Background: a slope machine carries 6 kg lead batteries in a steel box. Each stands with its long side against the box's front wall and needs a holder.

Requirements, measured from the corner of wall and floor:
- Battery: 77 mm deep, 181 mm long, 167 mm high. Its size varies by a millimetre or two.
- Fixing points, on the battery's middle line: pilot holes for 4.2 mm tapping screws, in the wall at 188 mm height and in the floor 99 mm from the wall.
- The terminals lie in the top, 76 mm either side of the middle, and their leads leave upward. Metal must keep well away from them.
- It must hold on a 40° side slope and through jolts in any direction.
- The battery is changed from above.
- 1,000 a year.

The battery can slide three ways: up, away from the wall and along it. One folded strap stops all of them with two screws.

A band 30 mm wide in 1.9 mm DC01 starts with a tab on the wall, crosses the top in the middle, runs down the back and ends in a foot on the floor. It stays about 60 mm from the terminals' centres. Two arms, 22 mm high, fold round the battery's ends 40 mm above the floor, far below the leads.

On a 40° slope one arm holds 6 × 9.81 × sin 40° = 38 N. At 16.5 mm from its fold this gives about 47 MPa, which leaves roughly three times that for jolts.

The strap clears the battery by 4.5 mm on top and behind, and by 2 mm at the ends. Sponge pads fill those gaps and take up the battery's tolerance. The cross-shaped blank is cut by laser with 4.5 mm screw holes, folded, deburred and zinc plated.

The model, in OpenSCAD:

```openscad
// Battery strap. From the box's front wall over a battery down to the floor.
// z = 0 is the floor, y = 0 the battery's middle line, and x = 0 the middle of its depth, 38.5 from the wall.

$fn = 96;
eps = 0.01;

SHEET_T = 1.9;
TUBE = 31.75;
CLEAR_M4 = 4.5;  // clearance hole
SILL_Z = 289;
SILL_TOP = SILL_Z + TUBE;
BOX_X = 308;
FLOOR_Z = SILL_TOP + SHEET_T;
BATTERY = [77, 181, 167];
BATTERY_X = BOX_X + SHEET_T + BATTERY[0] / 2;
STRAP_W = 30;
STRAP_SCREW_X = 409;
STRAP_SCREW_Z = 511;
STRAP_ARM_Z = 40;
STRAP_ARM_H = 22;
PAD_GAP = 4.5;
ARM_GAP = 2;

wall = -BATTERY[0] / 2;
back = BATTERY[0] / 2 + PAD_GAP;
end = BATTERY[1] / 2 + ARM_GAP;
top = BATTERY[2] + PAD_GAP;

function unit(v) = v / norm(v);
function left(v) = [-v[1], v[0]];

// The line that runs t to the left of the points.
function beside(points, t) =
    let (last = len(points) - 1,
         normals = [for (i = [0 : last - 1]) left(unit(points[i + 1] - points[i]))])
    [for (i = [0 : last])
        let (n = normals[max(i - 1, 0)], m = normals[min(i, last - 1)])
        points[i] + t * (n + m) / (1 + n * m)];

// Corner b, between a and c, as an arc of radius r_left where the line turns left, else r_right.
function corner(a, b, c, r_left, r_right) =
    let (u = unit(b - a), v = unit(c - b),
         turn = atan2(cross(u, v), u * v),
         r = turn > 0 ? r_left : r_right,
         reach = r * tan(abs(turn) / 2),
         spoke = -sign(turn) * r * left(u),
         centre = b - reach * u - spoke,
         steps = ceil($fn * abs(turn) / 360))
    [b - reach * u,
     for (i = [1 : steps - 1])
         let (angle = turn * i / steps)
         centre + cos(angle) * spoke + sin(angle) * left(spoke),
     b + reach * v];

function rounded(points, r_left, r_right) =
    let (last = len(points) - 1)
    [points[0],
     for (i = [1 : last - 1])
         each corner(points[i - 1], points[i], points[i + 1], r_left, r_right),
     points[last]];

// Section of a folded sheet. The points are the sharp corners of one face; the metal lies to their left.
module bent(points, t) {
    r = t;  // inside of the bends
    face = rounded(points, r + t, r);
    other = rounded(beside(points, t), r, r + t);
    polygon(concat(face, [for (i = [len(other) - 1 : -1 : 0]) other[i]]));
}

module screw_hole() {
    translate([0, 0, -eps])
        cylinder(d = CLEAR_M4, h = SHEET_T + 2 * eps);
}

difference() {
    union() {
        rotate([90, 0, 0])
            linear_extrude(STRAP_W, center = true)
                bent([[wall, top + 26], [wall, top], [back, top], [back, 0], [back + 26, 0]], SHEET_T);

        // arms round the battery's ends, far below its leads
        translate([0, 0, STRAP_ARM_Z])
            linear_extrude(STRAP_ARM_H)
                bent([[back - 26, end], [back, end], [back, -end], [back - 26, -end]], SHEET_T);
    }

    translate([STRAP_SCREW_X - BATTERY_X, 0, 0])
        screw_hole();
    translate([wall, 0, STRAP_SCREW_Z - FLOOR_Z])
        rotate([90, 0, 90])
            screw_hole();
}
```
